Two screws hold down the radio tray of a small racing car, and I want something under their heads. The tray is 1.5 mm sheet with plain 2.2 mm holes. Below each hole stands a post with a 6 mm end face, tapped M2. The hole's centre is 3.4 mm from the tray's front edge and 4 mm from its side.

The owner tapes a receiver to the tray and runs wires over it, so keep the fixing low and free of edges that catch. The kit already stocks two kinds of M2 screw: button heads, 3.5 mm across and 1.1 mm high, and 90 degree countersunk heads, 3.8 mm across. Loads are just the receiver's weight and crash jolts. Yearly need: 2,000.

A button head alone would stand 1.1 mm up and bear on a ring only 3.5 mm across. A countersunk head sunk into a washer ends flush, so the whole fixing is 1 mm high with no raised head for a wire to catch. The washer's own top rim, left as a square corner 1 mm above the tray, would still catch a wire, so it is rounded to a 0.5 mm radius. That leaves a flat 0.6 mm wide around the countersink and the full 6 mm underneath.

The washer is 6 mm across, to match the post below, so the tray is clamped between equal faces. It also stays inside the tray's edges. It bears on about 24 mm² of tray, where the button head would have about 6.

The countersink is 3.8 mm at 90 degrees and takes 0.8 mm of the thickness. That leaves a 0.2 mm land above the underside, so the head seats on the washer and does not touch the tray.

It is a plain turned part in 6061 aluminium, anodised.

The model, in FreeCAD:

```python
"""Tray washer."""

import FreeCAD as App
import Part
from FreeCAD import Vector

M2_CLEAR = 2.2
CSK_D = 3.8
STANDOFF_LIP_D = 6
TRAY_WASHER_T = 1
RIM_R = 0.5  # keeps wires from catching on the top rim

washer = Part.makeCylinder(STANDOFF_LIP_D / 2, TRAY_WASHER_T)
top_edges = [e for e in washer.Edges if e.BoundBox.ZMin > TRAY_WASHER_T / 2]
washer = washer.makeFillet(RIM_R, top_edges)

hole = Part.makeCylinder(M2_CLEAR / 2, TRAY_WASHER_T + 2, Vector(0, 0, -1))

# 90 degree countersink: the cone is as deep as its top radius
csk_r = CSK_D / 2
countersink = Part.makeCone(0, csk_r, csk_r, Vector(0, 0, TRAY_WASHER_T - csk_r))

result = washer.cut(hole).cut(countersink)
Part.show(result)
```
